Design the housing round the blower and pump at the foot of a scrubber's column. Origin: the column's axis at the top of a support ring; x to the rear, heights in mm.

- Column tube, 45 across, straight through.
- Support ring, 78 across and 12 thick, its top at 0.
- Above, at 149, an oval plate, 204 long and 184 wide, centred at x -16. It carries the tanks.
- Two 12 mm rods at y ±31 hold plate and ring together. Each ends in a 9 mm neck, 3 long, standing on the ring.
- Blower: 64 across, axis at x -62, height 62 to 122. It blows out 7 l/s.
- Pump: 30 x 24 at (-16, -62), height 99 to 149.
- Suction hose, 22 across, rising at x 53.
- Two bundles of leads and hoses, 16 across, at (-42, ±46).

The rods bear the tanks. Splashes come from below. The column leans back by 28° in the robot and by up to 63° in the hand; parked, it leans 8° forward. 500 a year.

The rods take the weight, so this is only a cover: an oval ABS cup with 2.5 mm walls, open at the top where the plate closes it. It grows from 168 x 136 mm at the floor to 204 x 184 at the rim, which follows the plate and lets the core and the part leave the mould easily. Injection moulding also gives the floor's openings without further work.

The rods' necks are 3 mm long and the floor is 2.5, so a 0.5 mm raised pad surrounds each 9.5 mm hole. The rod's shoulder then holds the floor while its neck bears on the ring.

The air leaves through seven slots of 18 x 4 mm in the floor below the blower, about 480 mm² together: 7 l/s makes 15 m/s. They don't drain drips in use: the column leans back, which puts them at the floor's high end. Drips run to the rear and out by the 1.5 mm gap round the hose; in the robot, a puddle up to 3 mm deep stays behind that hole. Hose and bundles get holes of 25 and 20 mm.

The model, in CadQuery:

```python
"""Suction housing. Heights run along the column from its joint: the ring's top, the brief's 0, lies at FLOOR_Z = 136."""

import math
import cadquery as cq

SIDES = (1, -1)  # right, left
DRAFT = 1
SHELL = 3  # length of the rods' necks
WALL = 2.5  # moulded wall
BODY_Z = 246
TOP_Z = 403
SHELF_Z, SHELF = BODY_Z + SHELL, 5
SHELF_TOP = SHELF_Z + SHELF
PILLAR_LOW = TOP_Z - SHELL - SHELF_TOP
SPIGOT_HOLE = 9.5
LOOM_WAY = 20
TUBE_D = 45
SEAT_Z = 285
FLOOR_Z = SEAT_Z - PILLAR_LOW - SHELL
SUCTION_ROWS = [(FLOOR_Z, -10, 84, 68), (210, -14, 96, 83), (SEAT_Z, -16, 102, 92)]  # z, centre, half length, half width
TIE_Y = 31
HOSE_D = 22
HOSE_HOLE = (53, 0)
FLOOR_WAYS = [(-42, -46), (-42, 46)]


def oval_loft(rows, inset, bottom, top):
    """A cup's body through ovals (z, centre, half length, half width), carried on to bottom and top."""
    def at(z, a, b):
        return [z, *(u + (v - u) * (z - a[0]) / (b[0] - a[0]) for u, v in zip(a[1:], b[1:]))]
    rows = [at(bottom, rows[0], rows[1]), *rows[1:-1], at(top, rows[-2], rows[-1])]
    ovals = [
        cq.Wire.makeEllipse(a - inset, b - inset, cq.Vector(x, 0, z), cq.Vector(0, 0, 1), cq.Vector(1, 0, 0))
        for z, x, a, b in rows
    ]
    return cq.Workplane(obj=cq.Solid.makeLoft(ovals))


def cup_body(rows, inset=0):
    body = oval_loft(rows, inset, rows[0][0] + inset, rows[-1][0] + inset)
    return body.faces("<Z").edges().fillet(4 - inset)


TIES = [(0, side * TIE_Y) for side in SIDES]

housing = cup_body(SUCTION_ROWS).cut(cup_body(SUCTION_ROWS, WALL))

# with the floor, as high as the rods' necks
boss_height = SHELL - WALL
boss_root = 14 / 2 + boss_height * math.tan(math.radians(DRAFT))
housing = housing.union(
    cq.Workplane("XY", origin=(0, 0, FLOOR_Z + WALL))
    .pushPoints(TIES)
    .circle(boss_root)
    .extrude(boss_height, taper=DRAFT)
)

for points, d in (([(0, 0)], TUBE_D + 0.6), (TIES, SPIGOT_HOLE), ([HOSE_HOLE], HOSE_D + 3), (FLOOR_WAYS, LOOM_WAY)):
    housing = housing.cut(
        cq.Workplane("XY", origin=(0, 0, FLOOR_Z)).pushPoints(points).circle(d / 2).extrude(WALL + 1)
    )

# the suction air leaves here
housing = housing.cut(
    cq.Workplane("XY", origin=(-73, 0, FLOOR_Z)).rarray(1, 7, 1, 7).slot2D(18, 4).extrude(WALL + 1)
)

result = housing
```
